Design the driven pulley for the waist of a small robot. It bolts to the hollow input of a strain wave reducer and turns with it at up to 3,830 rpm, carrying 1.27 N m continuously.

Measure from the input's end face. The input is Ø42 outside with a Ø29 bore, stands 6 mm out of the reducer's housing, and has six M3 threads, 5.5 deep, on Ø35.5. A Ø28 cable sleeve runs through the middle at another speed and must not be touched.

The belt is HTD 5M, 10 mm wide, with its middle plane 10.75 mm from the face. The motor pulley has 32 teeth at 80 mm centres, and the ratio is 1:1. That pulley guides only the belt edge farther from the reducer; yours guides the other. The space is dry and closed. Quantity: 300 a year.

A 1:1 ratio means 32 teeth here too, on a 50.9 mm pitch diameter. The belt then pulls only 1.27 / 0.0255 = 50 N, so 6061-T6 is ample and keeps the inertia low. The blank is turned, then drilled and grooved on the mill.

A 2 mm deep recess fits over the Ø42 input and centres the pulley, leaving the six screws only to clamp. They pass right through from the free face. Their heads fit between the bore and the tooth roots.

The bore is 29.5 mm, which leaves 0.75 mm all round the sleeve. A single Ø54 flange stands on the reducer side. The grooves are open at the other end, so the cutter enters there and stops at the flange. The toothed length is 11.5 mm for the 10 mm belt.

CAD program (build123d, mm):

```python
"""Waist pulley."""

import math
from collections import namedtuple
from build123d import *

DRAFT = 1.2
LEAD_IN = 0.5  # chamfer where no other size is given; this pulley's are 0.3
Reducer = namedtuple("Reducer", "size od flange pcd screws m body depth out_z out_d out_pcd out_screws out_m bore in_d in_pcd in_z")
HOLLOW_25 = Reducer(25, 115, 9, 102, 12, 4, 90, 27.5, 21, 76, 57, 12, 4, 29, 42, 35.5, -33.5)
INPUT_SCREWS = 6
Tooth = namedtuple("Tooth", "pitch cord back width high groove deep tip belt length flange")  # width and height of the belt's tooth; diameter, depth and tip radius of its groove
HTD_5M = Tooth(5, 0.57, 1.2, 3.05, 2.06, 3.2, 2.2, 0.5, 10, 12.5, 1)
FLANK, TIP_STOCK = 6, 0.4  # degrees by which each flank of a groove opens; left on the diameter of a pulley's blank
Stage = namedtuple("Stage", "tooth teeth centres")  # both pulleys of a stage have the same number of teeth
STAGE_1 = Stage(HTD_5M, 32, 80)
HUB_1 = 4.5
Z = Vector(0, 0, 1)
PITCH = {3: 0.5, 4: 0.7, 5: 0.8, 6: 1, 8: 1.25, 12: 1, 16: 1.5, 22: 1.5, 27: 1.5}  # from M12 up, fine threads
CLEAR = {3: 3.4, 4: 4.5, 5: 5.5, 6: 6.6, 10: 11}
Holes = namedtuple("Holes", "note kind points way d depth")


def slope(length, angle=DRAFT):
    return length * math.tan(math.radians(angle))


def seat(at, way, toward=None):
    """A place with its z along way and its x along toward."""
    return Plane(at, x_dir=toward, z_dir=way).location


def ring(n, pcd, start=0):
    return [polar(pcd / 2, start + 360 * k / n) for k in range(n)]


def polar(r, angle):
    return r * math.cos(math.radians(angle)), r * math.sin(math.radians(angle))


def on_z(z, points):
    return [Vector(x, y, z) for x, y in points]


def polygon(points):
    return Face(Wire.make_polygon(points))


def wrap(circles, inset=0):
    """The outline that runs anticlockwise round circles (x, y, r) on their tangents; a negative r is a hollow."""
    circles = [(Vector(x, y), r - inset) for x, y, r in circles]
    normals, edges = [], []
    for (a, ra), (b, rb) in zip(circles, circles[1:] + circles[:1]):
        heading = math.atan2((b - a).Y, (b - a).X) + math.asin((ra - rb) / (b - a).length)
        normals.append(Vector(math.sin(heading), -math.cos(heading)))
    for k, (centre, r) in enumerate(circles):
        before, after, (following, r_next) = normals[k - 1], normals[k], circles[(k + 1) % len(circles)]
        edges.append(Edge.make_tangent_arc(centre + before * r, Z.cross(before), centre + after * r))
        edges.append(Edge.make_line(centre + after * r, following + after * r_next))
    return Face(Wire(edges))


def push(face, way, amount, taper=0, mode=Mode.ADD):
    """Extrudes a placed face along way."""
    return extrude(face if face.normal_at().dot(way) > 0 else -face, amount, taper=taper, mode=mode)


def block(xs, ys, zs, mode=Mode.ADD):
    (x0, x1), (y0, y1), (z0, z1) = sorted(xs), sorted(ys), sorted(zs)
    return add(Solid.make_box(x1 - x0, y1 - y0, z1 - z0, Plane((x0, y0, z0))), mode=mode)


def spun(profile, at=(0, 0, 0), way=Z):
    """The solid that a profile of (diameter, height) sweeps about an axis through at."""
    return Solid.revolve(seat(at, way) * (Plane.XZ * polygon([(d / 2, z) for d, z in profile])), 360, Axis(at, way))


def eased(profile, *marked, size=LEAD_IN):
    """A profile of (diameter, height) with a chamfer at each marked corner."""
    out = []
    for k, (d, z) in enumerate(profile):
        if k not in marked:
            out.append((d, z))
            continue
        for d_next, z_next in (profile[k - 1], profile[(k + 1) % len(profile)]):
            share = size / math.hypot((d_next - d) / 2, z_next - z)
            out.append((d + (d_next - d) * share, z + (z_next - z) * share))
    return out


def machine(features):
    """Cuts sets of holes into the part that is being built."""
    for h in features:
        if h.kind == "mark":
            start, end = h.points
            push(seat(start, h.way, end - start) * wrap([(0, 0, h.d / 2), ((end - start).length, 0, h.d / 2)]), -h.way, h.depth, mode=Mode.SUBTRACT)
            continue
        wall = [(h.d, 0), (h.d, -h.depth), (0, -h.depth)]
        if h.kind == "tap":
            core, end = h.d - PITCH[h.d], h.depth + 2.5 * PITCH[h.d]
            wall = [*wall[:2], (core, -h.depth), (core, -end), (0, -end - slope(core / 2, 20))]
        elif h.kind in ("bore", "ream"):
            wall = [(h.d + 2 * LEAD_IN, 0), (h.d, -LEAD_IN), *wall[1:]]
        elif h.kind == "spot":
            wall = [(h.d, h.depth), (h.d, 0), (0, 0)]
        add([spun([(0, wall[0][1]), *wall], p, h.way) for p in h.points], mode=Mode.SUBTRACT)


def lathe_piece(profile, holes=()):
    with BuildPart() as piece:
        with BuildSketch(Plane.XZ):
            add(polygon([(d / 2, z) for d, z in profile]))
        revolve(axis=Axis.Z)
        machine(holes)
    return piece.part


def tip_d(stage):
    return stage.teeth * stage.tooth.pitch / math.pi - 2 * stage.tooth.cord


def groove_r(stage):
    """From the axis to the middle of a groove's round bottom."""
    return tip_d(stage) / 2 - stage.tooth.deep + stage.tooth.groove / 2


def tooth_circles(stage):
    """The HTD form: for each groove a tip radius, the round bottom and the other tip radius."""
    tooth, middle, crest = stage.tooth, groove_r(stage), tip_d(stage) / 2 - stage.tooth.tip
    mouth = FLANK + math.degrees(math.asin((tooth.groove / 2 + tooth.tip - polar(middle, FLANK)[1]) / crest))
    form = [(crest, -mouth, tooth.tip), (middle, 0, -tooth.groove / 2), (crest, mouth, tooth.tip)]
    return [(*polar(at, 360 * k / stage.teeth + angle), r) for k in range(stage.teeth) for at, angle, r in form]


def hollow_pulley_profile(stage, unit, hub):
    """z = 0 lies on the reducer's input."""
    rim, top = round(tip_d(stage) + 4), hub + stage.tooth.length - stage.tooth.flange
    return eased([(unit.bore + 0.5, 0), (unit.in_d, 0), (unit.in_d, -2), (rim, -2), (rim, hub), (tip_d(stage) + TIP_STOCK, hub), (tip_d(stage) + TIP_STOCK, top), (unit.bore + 0.5, top)], 2, 7, size=0.3)


def hollow_pulley_holes(stage, unit, hub):
    top = hub + stage.tooth.length - stage.tooth.flange
    return [Holes("screws", "drill", on_z(top, ring(INPUT_SCREWS, unit.in_pcd)), Z, CLEAR[3], top)]


def pulley(profile, stage, holes=(), shaft=None):
    tooth, top = stage.tooth, max(z for _, z in profile)
    with BuildPart() as part:
        add(lathe_piece(profile, holes))
        with BuildSketch(Plane.XY.offset(top)):
            Circle(tip_d(stage))
            add(wrap(tooth_circles(stage)), mode=Mode.SUBTRACT)
        extrude(amount=tooth.flange - tooth.length, mode=Mode.SUBTRACT)
        if shaft:
            block((0, shaft.d / 2 + shaft.key_high), (-shaft.key / 2, shaft.key / 2), (0, top), Mode.SUBTRACT)
    return part.part


stage = STAGE_1
unit = HOLLOW_25
hub = HUB_1

result = pulley(hollow_pulley_profile(stage, unit, hub), stage, hollow_pulley_holes(stage, unit, hub))
```
